- Floor of a benchtop machine's base; carries about 3 kg of electrics, which are wired on the bench first. 300 a year.
- Datum: x from the machine's rear face, y from its middle.
- Starts at the rear plate, x 10; the base's sides end at x 510. Rests under side flanges with M4 threads at x 60, 260, 460, y ±277; side walls at y ±284. Bench 18 mm below.
- M4 fixings for units removed from above:
  - drives: 112 apart along x, centres (200, ±41), (330, ±41)
  - filter (50, −200), relay (420, −25): 64 along y
  - terminal rail (180, −207): 82 along x
  - ducts: x 110, y 0, ±108; y ±122, x 179, 287, 395
  - supply plate: (276, −256), (503, −235); screw heads beneath it at (390 ± 75, −207 ± 25)
- Circuit board at (290, 221): M3 at x ±42, ±125, y ±45.
- Protective earth near (85, −252). A rear fan needs inlet air.

Most of the wiring is done before the tray goes in, and the tray then stays. Each unit must therefore come out from above without anyone holding a nut below. I use 25 clinch nuts for the M4 screws, eight clinched standoffs for the board and one clinched earth stud. They call for a flat sheet with accurate holes, so it is laser-cut, 499.5 × 567 mm. An M4 clinch nut needs about 6.9 mm to the edge, or the edge bulges and the nut holds less well. The front edge therefore runs to x 510, level with the ends of the sides, which leaves 7 mm at the supply plate's nut at x 503. With a gap of 0.5 mm there, like the one at the rear plate, the nut would have only 6.5 mm.

Galvanised steel, 2 mm thick, holds clinched parts well and needs no paint, so the earth stud meets metal.

Twenty-one slots of 40 × 5 mm near the front give about 4,100 mm² of air inlet. The air then crosses the electrics on its way to the rear fan. Four 9 mm holes make room for the screw heads under the supply's plate.

The sheet has no flanges. With 4.4 kg of its own and 3 kg of units it may sag about 2 mm in the middle if its edges turn freely. With 18 mm below, I accept that.

CAD program (CadQuery, mm):

```python
"""Tray. The base's floor. It stays in place: each unit on it is wired and taken out from above."""

import cadquery as cq

BOTH = (-1, 1)
CLEAR = {3: 3.4, 4: 4.5, 5: 5.5, 6: 6.6, 8: 9}
CLINCH_HOLE = {3: 4.2, 4: 5.4}
PLATE = 10
SIDE_L = 500
SIDE_END = PLATE + SIDE_L
TRAY_HALF, TRAY_T = 283.5, 2
TRAY_SCREW_X, TRAY_SCREW_Y = (60, 260, 460), 277
SUPPLY_AT = (390, -207)
SUPPLY_HOLES = (150, 50)
SUPPLY_SCREWS = [(276, -256), (503, -235)]
DRIVE_AT, DRIVE_HOLES = {"X": (200, -41), "Y1": (330, -41), "Z": (200, 41), "Y2": (330, 41)}, 112
FILTER_AT, RELAY_AT, SMALL_HOLES = (50, -200), (420, -25), 64
DIN_AT = (180, -207)
DIN_HOLES = 82
DUCT_X = 110
DUCT_Y = 122
DUCT_END = 442
DUCT_W = 40
DUCT_LENGTHS = {"Side": DUCT_END - DUCT_X - DUCT_W / 2 - 2, "Cross": 2 * DUCT_Y + DUCT_W}
DUCT_SCREWS = (-108, 0, 108)
EARTH_AT = (85, -252)
BOARD_AT = (290, 221)
BOARD_HOLES = [(x, s * 45) for x in (-125, -42, 42, 125) for s in BOTH]
STANDOFF_HOLE = 4.2
STUD_HOLE = 4


def grid(dx, dy, at=(0, 0)):
    return [(at[0] + a * dx / 2, at[1] + b * dy / 2) for a in BOTH for b in BOTH]


def pair(dx, dy=0, at=(0, 0)):
    return [(at[0] + s * dx / 2, at[1] + s * dy / 2) for s in BOTH]


def shifted(points, dx, dy):
    return [(x + dx, y + dy) for x, y in points]


TRAY_SCREWS = [(x, s * TRAY_SCREW_Y) for x in TRAY_SCREW_X for s in BOTH]
DRIVE_SCREWS = [p for at in DRIVE_AT.values() for p in pair(DRIVE_HOLES, at=at)]
CROSS_DUCT_SCREWS = [(DUCT_X, y) for y in DUCT_SCREWS]
SIDE_DUCT_SCREWS = [(DUCT_END - DUCT_LENGTHS["Side"] / 2 + x, s * DUCT_Y) for s in BOTH for x in DUCT_SCREWS]
UNIT_SCREWS = [p for at in (FILTER_AT, RELAY_AT) for p in pair(0, SMALL_HOLES, at)] + CROSS_DUCT_SCREWS + SIDE_DUCT_SCREWS
DIN_SCREWS = pair(DIN_HOLES, at=DIN_AT)
TRAY_NUTS = DRIVE_SCREWS + UNIT_SCREWS + DIN_SCREWS + SUPPLY_SCREWS

# 0.5 clear of the rear plate; level with the sides' front ends, which leaves the supply plate's front nut 7 to the edge
tray = (
    cq.Workplane("XY", origin=(PLATE + 0.5, 0, 0))
    .box(SIDE_L - 0.5, 2 * TRAY_HALF, TRAY_T, centered=(False, True, False))
    .edges("|Z")
    .fillet(2)
)

# air inlets
inlets = cq.Workplane("XY", origin=(470, 0, 0)).rarray(1, 14, 1, 21).slot2D(40, 5).extrude(TRAY_T)
tray = tray.cut(inlets)

for points, d in (
    (TRAY_SCREWS, CLEAR[4]),
    (grid(*SUPPLY_HOLES, SUPPLY_AT), 9),
    (TRAY_NUTS, CLINCH_HOLE[4]),
    ([EARTH_AT], STUD_HOLE),
    (shifted(BOARD_HOLES, *BOARD_AT), STANDOFF_HOLE),
):
    tray = tray.cut(cq.Workplane("XY").pushPoints(points).circle(d / 2).extrude(TRAY_T))

result = tray
```
